This is the tall upper shell of a round disinfection robot, which hides the tank. The datum is the robot's axis at the shell's foot, with y to the rear. It stands on a ring 500 mm across, whose locating lip is 489.5 mm across and 10 mm high. Its top slopes up to the rear at 9.3 degrees, 411 mm high on the axis, and takes a flush black sheet 2 mm thick and 430 mm across. A screen module with a body of 112 × 62 mm drops through at y = -162. A collar sits on top, centred at y = 49; it has four screw points on a 218 mm square at a height of 445, screwed from below, and a funnel and filler that need an opening of 280 mm. Inside, the tank's strap reaches 222 mm from the axis at a height of 185, and the four corners of the tank's shelf, just below it, reach 227 mm. People lean on it and wipe it with disinfectant. 1,000 a year.

At this volume one ABS moulding is cheaper than joining panels, and it has no seams to wipe. The shape must then leave the mould in one pull. It flares out to the foot and narrows steadily upwards, so the core draws straight down.

The wall is 4.25 mm. The gate hides under the rear of the foot, and the farthest point of the wall is its top edge at the front: half way round at a mean radius of 235 mm, and 375 mm up, so √((π × 235)² + 375²) = 828 mm away. That is 195 wall thicknesses; at 3 mm it would be 276, which ABS would hardly fill.

The foot clears the ring's lip by 1 mm all round, which leaves room for an elastic bond. The top is 3 mm thick under a 2 mm recess, so the black sheet lies flush inside a rounded rim.

Four hollow posts rise through the slope to one level, about 44 mm at the front and 8 mm at the rear, so the collar sits level and its screws are hidden.

The model, in CadQuery:

```python
"""Housing."""

import math
import cadquery as cq

BODY_R = 250
WALL = 3
DRAFT = 1  # degrees, on walls
HOUSING_Z = 340
COLLAR_Z = 802
WAIST_Z, WAIST_R, FLARE_H = 400, 241, 52
HOUSING_TAPER, HOUSING_CROWN, HOUSING_LEAN = 11, 11, 5  # from the waist to the deck
HOUSING_STEP, HOUSING_WALL, RIM_ROUND = 20, 4.25, 2
DECK_Z = 751
DECK_TILT = 9.3
DECK_Y = 2.3
DECK_R = 215.5
DECK_T = 2
SCREEN_Y = -162
SCREEN_BODY = (112, 62, 9)
COLLAR_Y = 49
COLLAR_SCREW_PITCH, COLLAR_POST_Z = 218, 785
GRILLE_R = 140
CLEAR = {2: 2.4, 2.2: 2.6, 2.9: 3.4, 3: 3.4, 3.5: 4, 4: 4.5, 4.2: 4.8, 5: 5.5, 6: 6.6}  # clearance holes by screw


def tan(degrees):
    return math.tan(math.radians(degrees))


def above_deck(drop=0):
    """The space above the deck's plane, or above one drop below it."""
    deck = cq.Plane(cq.Location((0, 0, DECK_Z - HOUSING_Z), (DECK_TILT, 0, 0)))
    return cq.Workplane(deck).workplane(offset=-drop).rect(4 * BODY_R, 4 * BODY_R).extrude(BODY_R)


def housing_body(inset, below=0):
    """The flared, slightly crowned cone that leans back, lofted through level circles; it runs on past the deck."""
    circles = []
    for z in range(HOUSING_Z, COLLAR_Z, HOUSING_STEP):
        up, foot = (z - WAIST_Z) / (DECK_Z - WAIST_Z), (HOUSING_Z - WAIST_Z) / (DECK_Z - WAIST_Z)
        cone = [WAIST_R - HOUSING_TAPER * t - HOUSING_CROWN * t * t for t in (up, foot)]
        flare = min(max((WAIST_Z - z) / FLARE_H, 0), 1)
        r = cone[0] + (BODY_R - cone[1]) * flare**2 * (3 - 2 * flare) - inset
        center = cq.Vector(0, HOUSING_LEAN * max(up, 0) ** 2, z - HOUSING_Z - below)
        circles.append(cq.Wire.makeCircle(r, center, cq.Vector(0, 0, 1)))
    return cq.Workplane(obj=cq.Solid.makeLoft(circles))


def under_deck(body, drop):
    return body.cut(above_deck(drop))


def collar_posts(wall):
    """The hollow posts on which the collar is screwed, down to just under the deck."""
    r = (7.5 + 1.6 * wall) / 2
    z0, z1 = wall - WALL, DECK_Z - COLLAR_POST_Z - 2 * HOUSING_STEP
    post = cq.Solid.makeCone(r + (z0 - z1) * tan(DRAFT), r, z0 - z1)
    return (
        cq.Workplane("XY", origin=(0, COLLAR_Y, COLLAR_POST_Z - HOUSING_Z + z1))
        .rarray(COLLAR_SCREW_PITCH, COLLAR_SCREW_PITCH, 2, 2)
        .eachpoint(lambda loc: post.moved(loc), True)
        .intersect(above_deck(DECK_T + WALL + 1 - wall))
    )


recess = (
    cq.Workplane("XY", origin=(0, DECK_Y, 0))
    .circle(DECK_R)
    .extrude(COLLAR_Z)
    .intersect(above_deck(DECK_T))
)

top = COLLAR_POST_Z - HOUSING_Z
screw_holes = (
    cq.Workplane("XY", origin=(0, COLLAR_Y, top - 2 * WALL))
    .rarray(COLLAR_SCREW_PITCH, COLLAR_SCREW_PITCH, 2, 2)
    .circle(CLEAR[2.9] / 2)
    .extrude(2 * WALL)
)
grille_z = DECK_Z - HOUSING_Z - FLARE_H
grille_hole = cq.Workplane("XY", origin=(0, COLLAR_Y, grille_z)).circle(GRILLE_R).extrude(top - grille_z)
screen_hole = cq.Workplane(
    "XY", origin=(0, SCREEN_Y, DECK_Z - HOUSING_Z + SCREEN_Y * tan(DECK_TILT))
).box(SCREEN_BODY[0] + 1, SCREEN_BODY[1] + 2, 2 * HOUSING_STEP)

housing = (
    under_deck(housing_body(0), 0)
    .faces(">Z")
    .edges()
    .fillet(RIM_ROUND)
    .cut(recess)
    .cut(under_deck(housing_body(HOUSING_WALL, 0.5), DECK_T + WALL))
    .union(collar_posts(WALL))
    .cut(collar_posts(0))
    .cut(screw_holes)
    .cut(grille_hole)
    .cut(screen_hole)
)

result = housing
```
